The front half of a humanoid's pelvis needs its skin. The datum lies in the middle plane, 15 mm behind and 60 above the centres of the two hip outputs, which are 74 aside.

The hip axes slope 15 degrees down outward. Round each, a drive 86 across lies inward and a wall disc 94 across stands 10 outward. The disc has a square top, from 22 behind to 44 ahead of the datum, which ends 50 from the axis. The legs' covers turn from 11 outward along that axis. A rear cover meets this one in the plane 15 ahead of the datum.

The frame's front is 44 ahead, with an M3 thread 62 either side, 1.5 below. A camera looks forward from 58 ahead, 42 up; its lenses lie within 28 of the middle, and it gets a separate pane. The waist column, 88 across and centred 12 ahead, rises through the top, and the trunk's shell turns above 72 up.

No load but knocks and falls; indoor use; 300 a year.

I mould it in black PC-ABS with 2.4 mm walls and pull it forward, so its flanks are drafted from the seam with the rear cover.

Round each hip drive the skin swells into a barrel of 52 mm radius. Its inside clears the 94 disc by 2.6, but the lip at its outer end clears it by only 0.5; it ends 10.7 outward, 0.3 short of the leg's cover. The edges over the hips lean 3.8 degrees, because the mould's halves shut on each other there.

The top is flat at 70 up, 2 under the trunk's shell, with a 95 opening for the waist column. The camera looks out through a window that is 26.4 high at the outer face and widens there from 55 to 75.6. Its sides taper by 1.5 degrees, so the pane seats in it.

Two posts reach back to the frame, with the M3 heads sunk in them. Their feet are rounded by 0.6, and the main inside corners by 1.2. Two slanted slots on each flank need side cores.

CAD program (build123d, mm):

```python
"""Pelvis front cover."""

import functools
import math
from bisect import bisect
from dataclasses import dataclass
from itertools import accumulate
from build123d import *

X, Y, Z = Vector(1, 0, 0), Vector(0, 1, 0), Vector(0, 0, 1)
HIP_TILT = 15
HIP_PITCH_AT = Vector(15, 74, -60)
HIP_AXIS = Y.rotate(Axis.X, -HIP_TILT)
METRIC = {2.5: (0.45, 2.9, 4.5, 2), 3: (0.5, 3.4, 5.5, 2.5), 4: (0.7, 4.5, 7, 3), 5: (0.8, 5.5, 8.5, 4), 6: (1, 6.6, 10, 5)}
CLEAR = {d: sizes[1] for d, sizes in METRIC.items()}
COVER_WALL = 2.4
SEAM = 0.3
DRAFT = 0.8
INSIDE_R, ROOT_R = COVER_WALL / 2, COVER_WALL / 4  # in the covers: between two walls, and at the foot of a post or rib
SHUT_OFF = 3  # the least lean of a cover's edge where the mould's halves shut on each other
PELVIS_ROWS = [(-102, 0, 44, 22, 2.4, 2.4), (-92, -24, 62, 46, 2.2, 2.4), (-65, -46, 73, 75, 2.2, 2.6), (-35, -58, 79, 99, 2.3, 3), (-15, -64, 81, 107, 2.4, 3),
               (0, -66, 81, 101, 2.5, 3), (30, -65, 80, 84, 2.5, 3.2), (55, -60, 75, 71, 2.7, 3.2), (70, -48, 67, 58, 2.5, 2.8)]
PELVIS_BARREL = 52
VENT = [(-11, -2.5, 2), (11, -2.5, 2), (11, 2.5, 2), (-11, 2.5, 2)]
WELL_FLOOR = 3
WELLS = {3: 6.2, 4: 8.5}
PELVIS_X = (-22, 44)
PELVIS_POST = (33, 42)
HIP_PLATE = 10
HIP_DISC = 47
PELVIS_SCREWS = (62, -1.5)
HIP_TAB, BARREL_LIP = (10, 50), (9.8, 5.4)  # the hip wall's square top, from the pitch axis; the end and the round of the room in the cover's barrel, before the wall is taken off both
PELVIS_VENTS, PELVIS_VENT_Z = (-15, 5, 25, 45), 42


def both(corners):
    """A front view that is the same left and right, from its left half."""
    return [*corners, *((-c[0], *c[1:]) for c in corners[::-1])]


WAIST_WINDOW, PELVIS_LAMP = (both([(27, 30, 5), (37, 55, 4)]), 50), (both([(20, 42, 2), (20, 50, 2)]), -50)


def polar(r, angle, z=0.0):
    return Vector(r * math.cos(math.radians(angle)), r * math.sin(math.radians(angle)), z)


def seat(at, z, x=None):
    return Plane(Vector(at), x_dir=x, z_dir=z).location


def rod(at, way, d, length):
    """A cylinder that starts at a point."""
    return Solid.make_cylinder(d / 2, length, Plane(Vector(at), z_dir=way))


def block(x, y, z):
    """A box between two values on each axis."""
    return Solid.make_box(*(abs(b - a) for a, b in (x, y, z)), Plane((min(x), min(y), min(z))))


def slot(start, end, way, d, depth):
    """A slot with round ends about two points, which reaches from them along a way."""
    run = Vector(end) - Vector(start)
    return Solid.extrude(Plane(Vector(start) + run / 2, x_dir=run, z_dir=way) * Face(Wire(
        [edge for s in (1, -1) for edge in (Edge.make_line((-s * run.length / 2, -s * d / 2), (s * run.length / 2, -s * d / 2)),
                                            Edge.make_three_point_arc(*(X * (s * run.length / 2) + polar(s * d / 2, a) for a in (-90, 0, 90))))])), way * depth)


def outline(corners, plane=Plane.XY):
    """A face inside corners (u, v) or (u, v, radius)."""
    points, edges, ends = [Vector(c[0], c[1]) for c in corners], [], []
    for k, corner in enumerate(corners):
        p = points[k]
        if len(corner) < 3 or not corner[2]:
            ends.append((p, p))
            continue
        a, b = (points[k - 1] - p).normalized(), (points[(k + 1) % len(points)] - p).normalized()
        half = math.radians(a.get_angle(b)) / 2
        run = corner[2] / math.tan(half)
        ends.append((p + a * run, p + b * run))
        edges.append(Edge.make_three_point_arc(p + a * run, p + (a + b).normalized() * corner[2] * (1 / math.sin(half) - 1), p + b * run))
    edges += [Edge.make_line(ends[k - 1][1], ends[k][0]) for k in range(len(ends)) if (ends[k - 1][1] - ends[k][0]).length > 1e-6]
    return plane * Face(Wire(edges))


def section(row, side, draw):
    """The outline of a skin at one row. side: 1 or -1 gives only that half, closed along x."""
    z, back, front, half, fore, aft, y = row
    lean, middle = (*draw, (front + back) / 2)[:2]
    fine = []
    for t in (k * math.pi / 200 for k in range(201)):
        end, power = (front, 2 / fore) if t < math.pi / 2 else (back, 2 / aft)
        x = (end - middle) * abs(math.cos(t)) ** power
        fine.append(Vector(middle + x, (half - lean * x * math.tan(math.radians(DRAFT))) * round(math.sin(t), 9) ** power))
    run = [0, *accumulate((b - a).length for a, b in zip(fine, fine[1:]))]
    spots = [(bisect(run, s := run[-1] * k / 16) - 1, s) for k in range(1, 16)]
    points = [fine[0], *(fine[i] + (fine[i + 1] - fine[i]) * ((s - run[i]) / (run[i + 1] - run[i])) for i, s in spots), fine[-1]]
    edges = [Edge.make_spline([Vector(p.X, y + way * p.Y, z) for p in points], [Y * (way * run[-1] / 16), Y * (-way * run[-1] / 16)], parameters=list(range(17)), scale=False)
             for way in ([side] if side else [1, -1])]
    return Wire(edges + [Edge.make_line((back, y, z), (front, y, z))] * abs(side))


def even(rows, count=None):
    """Rows at even steps, on curves that pass through the given ones and never overshoot them."""
    rows = [(*r, 0)[:7] for r in rows]
    steps = [math.hypot(b[0] - a[0], max(abs(v - u) for u, v in zip(a[1:4], b[1:4]))) for a, b in zip(rows, rows[1:])]
    rates = [[(v - u) / h for u, v in zip(a, b)] for a, b, h in zip(rows, rows[1:], steps)]
    slopes = [rates[0], *([2 * p * q / (p + q) if p * q > 0 else 0 for p, q in zip(a, b)] for a, b in zip(rates, rates[1:])), rates[-1]]
    out, count = [], count or max(round(sum(steps) / 13), 12)
    for i in range(count):
        s, k = i * sum(steps) / (count - 1), 0
        while k < len(steps) - 1 and s > steps[k]:
            s, k = s - steps[k], k + 1
        t, h = s / steps[k], steps[k]
        out.append([(1 + 2 * t) * (1 - t) ** 2 * a + t * (1 - t) ** 2 * h * p + t * t * (3 - 2 * t) * b + t * t * (t - 1) * h * q for a, b, p, q in zip(rows[k], rows[k + 1], slopes[k], slopes[k + 1])])
    return out


def inset(rows, wall, ends):
    """The rows of the room that a wall leaves inside a skin; ends: the thickness of its floor and roof, negative where it is open."""
    fine, coarse = even(rows, 300), even(rows)
    levels, low, high = [r[0] for r in fine], rows[0][0], rows[-1][0]

    def row_at(z):
        k = min(max(bisect(levels, z), 1), len(fine) - 1)
        t = (z - levels[k - 1]) / (levels[k] - levels[k - 1])
        return [a + (b - a) * t for a, b in zip(fine[k - 1], fine[k])]

    out = []
    for r in coarse:
        z = low + ends[0] + (r[0] - low) * (high - low - sum(ends)) / (high - low)
        near = [(row_at(z + wall * math.sin(k * math.pi / 24)), wall * math.cos(k * math.pi / 24)) for k in range(-11, 12)]
        out.append([z, max(n[1] + w for n, w in near), min(n[2] - w for n, w in near), min(n[3] - w for n, w in near), *row_at(z)[4:]])
    return out


def skin(rows, wall=0.0, ends=(-1, -1), side=0, draw=(0,)):
    """A smooth solid along Z, or with wall the room inside it. Half a room reaches 1 past the parting.
    draw: the way along X that its flanks are drafted, and the x of its widest line if that is not the middle."""
    rows = [[*r[:6], r[6] - side] for r in inset(rows, wall, ends)] if wall else even(rows)
    return Solid.make_loft([section(r, side, draw) for r in rows])


def grown(corners, by):
    """The corners of an outline that lies so much further out."""
    points = [Vector(c[0], c[1]) for c in corners]
    hand = math.copysign(1, sum(a.cross(b).Z for a, b in zip(points, points[1:] + points[:1])))
    out = []
    for k, (p, corner) in enumerate(zip(points, corners)):
        a, b = (p - points[k - 1]).normalized(), (points[(k + 1) % len(points)] - p).normalized()
        q = p + (a + b).cross(Z) * (hand * by / (1 + a.dot(b)))
        out.append((q.X, q.Y, max(corner[2] + by * math.copysign(1, hand * a.cross(b).Z), 0) if len(corner) > 2 else 0))
    return out


FRONT_VIEW, SIDE_VIEW, TOP_VIEW = (Plane.YZ, X), (Plane.XZ, Y), (Plane.XY, Z)


def slab(view, shape, start, end, grow=0.0, draft=0.0):
    """An outline (corners, or a face on XY) as seen in that view, drawn out from start to end; draft widens it on the way."""
    plane, way = view
    face = Pos(way * start) * (plane * (shape if isinstance(shape, Face) else outline(grown(shape, grow))))
    if not draft:
        return Solid.extrude(face, way * (end - start))
    far = Pos(way * end) * (plane * outline(grown(shape, grow + abs(end - start) * math.tan(math.radians(draft)))))
    return Solid.make_loft([face.outer_wire(), far.outer_wire()], ruled=True)


def cone(at, way, d, length, draft=DRAFT):
    return Solid.make_cone(d / 2, d / 2 + length * math.tan(math.radians(draft)), length, Plane(Vector(at), z_dir=way))


def ridge(x, z, up, wall):
    """Taken off a flat end at z, this leaves it drafted both ways from a parting at x."""
    z, fall = z - up * (wall + 0.1), up * 150 * math.tan(math.radians(DRAFT))
    return slab(SIDE_VIEW, [(x, z), (x + 150, z - fall), (x + 150, z + up * 70), (x - 150, z + up * 70), (x - 150, z - fall)], -150, 150)


def drum(profile, at, way, wall=0.0):
    """A round body on an axis from its outline (radius, along[, corner radius]), or the room inside it."""
    closed = grown([(-wall, profile[0][1]), *profile, (-wall, profile[-1][1])], -wall)
    face = outline([(max(round(c[0], 6), 0), *c[1:]) for c in closed], Plane.XZ)
    return Plane(Vector(at), x_dir=Vector(way).cross(X if abs(Vector(way).X) < 0.9 else Y), z_dir=way) * Solid.revolve(face, 360, Axis.Z)


def eased(solid, radius, where=lambda p: True):
    """A solid with its sharp edges rounded; where picks them by their middles."""
    faces = [(face, face.edges()) for face in solid.faces()]

    def sharp(edge):
        ways = [face.normal_at(edge @ 0.5) for face, edges in faces if edge in edges]
        return ways[0].get_angle(ways[-1]) > 8

    return solid.solid().fillet(radius, [edge for edge in solid.edges() if where(edge @ 0.5) and sharp(edge)])


def rooted(room, posts):
    """A cover's room less its posts, bosses or ribs, each rounded into the wall."""
    rest = room.cut(*posts)
    return rest.solid().fillet(ROOT_R, new_edges(room, *posts, combined=rest))


@dataclass
class Hollow:
    """A shell that comes out of a die: the cavity leaves along pull, the core the other way."""
    outer: Solid
    pull: Vector
    rooms: list  # formed by the core
    wells: list = ()  # holes and notches, formed by the cavity
    region: Solid = None  # the share of outer that this piece has
    slides: list = ()  # (side cores, their way out)
    proud: list = ()  # stands in the rooms
    bores: list = ()  # machined afterwards
    slots: list = ()  # milled afterwards


def join_on(*shapes):
    add(list(shapes), clean=False)


def cut_out(*shapes):
    for shape in shapes:
        add(shape, mode=Mode.SUBTRACT, clean=False)


def keep(shape):
    add(shape, mode=Mode.INTERSECT, clean=False)


def bore_all(bores):
    """Machined holes, (kind, start, way, diameter, depth) each, into the part that is being built."""
    for kind in ("seat", "mill", "sink", "drill", "tap", "ream"):
        if tools := [rod(*b[1:]) for b in bores if b[0] == kind]:
            add(tools, mode=Mode.SUBTRACT, clean=False)


def flip(v, side):
    """A point or direction of the left side, on the given side."""
    v = Vector(v)
    return Vector(v.X, v.Y * side, v.Z)


@functools.cache
def pelvis_skin(way, wall=0.0):
    barrel = [(PELVIS_BARREL - 10, -52), (PELVIS_BARREL, -50, 6), (PELVIS_BARREL, *BARREL_LIP) if wall else (PELVIS_BARREL, 30)]
    body = skin(PELVIS_ROWS, wall, (wall, wall), draw=(way, HIP_PITCH_AT.X)).cut(ridge(HIP_PITCH_AT.X, PELVIS_ROWS[0][0], -1, wall))
    barrels = [drum(barrel, flip(HIP_PITCH_AT, s), flip(HIP_AXIS, s), wall) for s in (1, -1)]
    flats = [*(seat(flip(HIP_PITCH_AT, s), flip(HIP_AXIS, s), X) * ridge(0, 10.8, 1, wall) for s in (1, -1)), ridge(HIP_PITCH_AT.X, PELVIS_ROWS[-1][0], 1, wall)]
    if not wall:
        body = body.fuse(*barrels).cut(*flats).solid()
        flanks = body.faces().filter_by(GeomType.BSPLINE).edges()
        return body.fillet(INSIDE_R, [e for e in body.faces().filter_by(GeomType.CYLINDER).edges() if e in flanks])
    end = HIP_PITCH_AT.X - 5 * way  # a half's room reaches past the seam
    room = body.cut(*flats, block((end, -150 * way), (-150, 150), (-150, 150)))
    return eased(room, INSIDE_R, lambda p: p.Z > HIP_PITCH_AT.Z and (p.X - end) * way > SEAM).fuse(*barrels)


def post(at, way, screw=3):
    """Taken out of a cover's room, this leaves a post from a point out to the wall."""
    return cone(at, way, WELLS[screw] + 3, 90)


def well(at, way, screw=3):
    """A sunk screw hole down a post."""
    at = Vector(at)
    return rod(at - way, way, CLEAR[screw], WELL_FLOOR + 2).fuse(cone(at + way * WELL_FLOOR, way, WELLS[screw], 90))


def vents(plane, spots, slant):
    return [plane * Pos(p) * Rot(0, 0, slant) * slab(TOP_VIEW, VENT, 0, 70, draft=2) for p in spots]


HIP_WALL = seat(HIP_PITCH_AT, HIP_AXIS, -X)


def pairs(x, spots):
    """Points at x for places (y, z), left and right."""
    return [Vector(x, s * y, z) for y, z in spots for s in (1, -1)]


def hip_plate(side, grow=0.0, start=0, end=HIP_PLATE, lean=0):
    """The round wall that a hip pitch module is screwed to; with lean, its top rises to the seam of the covers."""
    with BuildPart() as plate:
        with BuildSketch(Plane(HIP_WALL).offset(start)) as sketch:
            Circle(HIP_DISC + grow)
            with Locations((HIP_PITCH_AT.X - sum(PELVIS_X) / 2, sum(HIP_TAB) / 2)):
                Rectangle(PELVIS_X[1] - PELVIS_X[0] + 2 * grow, HIP_TAB[1] - HIP_TAB[0] + 2 * grow)
            if lean:
                front, back, top = HIP_PITCH_AT.X - PELVIS_X[1] - grow, HIP_PITCH_AT.X - PELVIS_X[0] + grow, HIP_TAB[1] + grow
                Polygon((front, top), (back, top), (0, top + back * math.tan(math.radians(lean))), align=None)
            fillet([v for v in sketch.vertices() if 25 < v.Y < 45], 6.5)
        extrude(amount=end - start)
    return plate.part if side > 0 else plate.part.mirror(Plane.XZ)


def window(view, start, way=1, grow=0.0, taper=1.5):
    """A front view, drawn out through a wall with a taper that a pane seats in."""
    return slab(FRONT_VIEW, view, start, start + 150 * way, grow, taper)


def beyond(seam, way):
    """All that lies ahead of a seam in the side view, or behind it."""
    return slab(SIDE_VIEW, [*seam, (way * 200, seam[-1][1]), (way * 200, seam[0][1])], -200, 200, -SEAM / 2)


def pelvis_moulding(way):
    spots = pairs(PELVIS_X[way > 0], [PELVIS_SCREWS])
    rooms = [rooted(pelvis_skin(way, COVER_WALL), [post(p, X * way) for p in spots]), rod((HIP_PITCH_AT.X, 0, 55), Z, 2 * PELVIS_POST[1] + 11, 30),
             *(hip_plate(s, 0.5, -2, 20, SHUT_OFF) for s in (1, -1))]
    slots = vents(Plane.XZ.offset(55), [(x, PELVIS_VENT_Z) for x in PELVIS_VENTS if (x - HIP_PITCH_AT.X) * way > 0], 115)
    wells = [window(*(WAIST_WINDOW if way > 0 else PELVIS_LAMP), way), *(well(p, X * way) for p in spots)]
    return Hollow(pelvis_skin(way), X * way, rooms, wells, beyond([(HIP_PITCH_AT.X, -150), (HIP_PITCH_AT.X, 150)], way), [(slots, -Y), ([s.mirror(Plane.XZ) for s in slots], Y)])


h = pelvis_moulding(1)

with BuildPart() as piece:
    join_on(h.outer)
    if h.region:
        keep(h.region)
    cut_out(*h.rooms)
    for boss in h.proud:
        join_on(boss)
    cut_out(*h.wells, *(cores for cores, _ in h.slides))
    cut_out(*(slot(*sizes) for sizes in h.slots))
    bore_all(h.bores)

result = piece.part
```
